Every tool on this welding robot is bolted to one flange on the last joint's output, and is changed often. The outer face must follow ISO 9409-1-40-4-M6: a 50 h8 spigot, a 25 H7 recess, and four M6 threads and a 6 H7 dowel hole on a 40 mm circle. It lies 15 mm from the reducer's output face, which is 70 mm in diameter, with twelve M3 threads and a 4 mm hole on a 62 mm circle; the hole takes a relieved pin that is pressed into the flange. A fixed ring round the output ends 3 mm behind that face; a 6 mm gauge pin stands in it 46 mm from the axis to set the joint's zero, a quarter turn anticlockwise from the tool's dowel hole as seen from the tool. The output is open to the reducer's grease, which must stay in. The tool weighs 10 kg, 120 mm out, and the joint gives up to 33 N m. We need 400 a year.

Tools are changed often, so the threads and the spigot must not wear: C45 steel, turned and blackened.

The flange is 100 mm across. A 2 mm deep recess fits over the 70 mm output and centres it, and its rim stays 1 mm clear of the fixed ring. The disc is 9 mm thick, and the spigot stands 6 mm on it with the 25 mm recess inside.

This part is also the lid of the grease chamber, so the tool's holes are blind. The M6 threads are 9 mm deep, and the drill's tip stops 1.5 mm short of the back. Liquid sealant on the output's face, inside the circle of M3 screws, closes the joint.

The twelve M3 screws lie outside the spigot, with their heads sunk below the disc's face so a tool can sit flat. Clamped at about 3 kN each, they hold 12 × 3,000 × 0.031 × 0.12 = 134 N m by friction, four times the joint's peak. A notch in the rim takes the gauge pin.

The model, in OpenSCAD:

```openscad
// Tool flange.

$fn = 96;

WRIST = 143;  // J5 to the tool face
ZERO_PIN = 6;  // at each joint's zero, a gauge pin passes through one link into the next
LEAD = 0.5;  // lead-in chamfer
FIT = 0.04;
PRESS = 0.02;  // interference of the dowel in its reamed hole
PITCH = 1;  // M6
CLEAR = 3.4;  // M3
SINK = 6.5;  // counterbores

// the output of J6's reducer, size 20
J6_OUT = 70;
J6_OUT_Z = 19;
J6_OUT_PCD = 62;
J6_OUT_COUNT = 12;
WAVE_PILOT = 2;
SMALL_PIN = 4;
J6_SEAT = 109;
TOOL_R = 50;
J6_ZERO = [0, 46];  // the gauge pin lies in a notch of the flange's rim

// ISO 9409-1-40-4-M6: spigot h8, recess and dowel H7
TOOL_PCD = 40;
TOOL_SPIGOT = 50;
TOOL_RECESS = 25;
TOOL_STEP = 6;
TOOL_DOWEL = 6;
TOOL_SCREW = 6;

TOOL_T = WRIST - J6_SEAT - J6_OUT_Z;  // the flange closes the reducer's grease chamber, so the tool's holes are blind
TOOL_DISC = TOOL_T - TOOL_STEP;
SPIGOT_R = (TOOL_SPIGOT - FIT / 2) / 2;
RIM = 3;  // chamfer of the disc's upper rim
PILOT_LEAD = 0.3;
SEAT = TOOL_DISC - 3.5;  // under the heads of the fixing screws
eps = 0.01;


module circle_of(pcd, count, start = 0)
    for (k = [0 : count - 1])
        rotate(start + 360 * k / count)
            translate([pcd / 2, 0, 0])
                children();


// A hole down from z = 0, with the drill's point below its depth.
module blind(d, depth)
    rotate_extrude()
        polygon([[0, eps], [d / 2, eps], [d / 2, -depth], [0, -depth - 0.3 * d]]);


module tapped(m, depth, pitch) {
    blind(m - pitch, depth + 3 * pitch);
    translate([0, 0, -depth])
        cylinder(d = m, h = depth + eps);
}


module body()
    rotate_extrude($fn = 192)
        polygon([
            [0, 0],
            [J6_OUT / 2, 0],
            [J6_OUT / 2, -WAVE_PILOT + PILOT_LEAD],
            [J6_OUT / 2 + PILOT_LEAD, -WAVE_PILOT],
            [TOOL_R - LEAD, -WAVE_PILOT],
            [TOOL_R, -WAVE_PILOT + LEAD],
            [TOOL_R, TOOL_DISC - RIM],
            [TOOL_R - RIM, TOOL_DISC],
            [SPIGOT_R, TOOL_DISC],
            [SPIGOT_R, TOOL_T - LEAD],
            [SPIGOT_R - LEAD, TOOL_T],
            [TOOL_RECESS / 2 + LEAD, TOOL_T],
            [TOOL_RECESS / 2, TOOL_T - LEAD],
            [TOOL_RECESS / 2, TOOL_DISC],
            [0, TOOL_DISC]
        ]);


module notch()
    translate([0, 0, -TOOL_T])
        linear_extrude(2 * TOOL_T)
            hull() {
                translate(J6_ZERO) circle(d = ZERO_PIN);
                translate([0, TOOL_R + ZERO_PIN]) circle(d = ZERO_PIN);
            }


difference() {
    body();
    notch();

    // fixing: the reducer's dowel lies between two of its screws, on +x
    circle_of(J6_OUT_PCD, J6_OUT_COUNT, 180 / J6_OUT_COUNT) {
        translate([0, 0, -1])
            cylinder(d = CLEAR, h = TOOL_DISC + 1);
        translate([0, 0, SEAT])
            cylinder(d = SINK, h = 4);
    }

    // pin
    circle_of(J6_OUT_PCD, 1)
        translate([0, 0, -1])
            cylinder(d = SMALL_PIN - PRESS, h = TOOL_DISC + 2);

    // tool
    translate([0, 0, TOOL_T])
        circle_of(TOOL_PCD, 4, 45)
            tapped(TOOL_SCREW, 9, PITCH);

    // dowel
    translate([0, 0, TOOL_T])
        circle_of(TOOL_PCD, 1)
            blind(TOOL_DOWEL, 8);
}
```
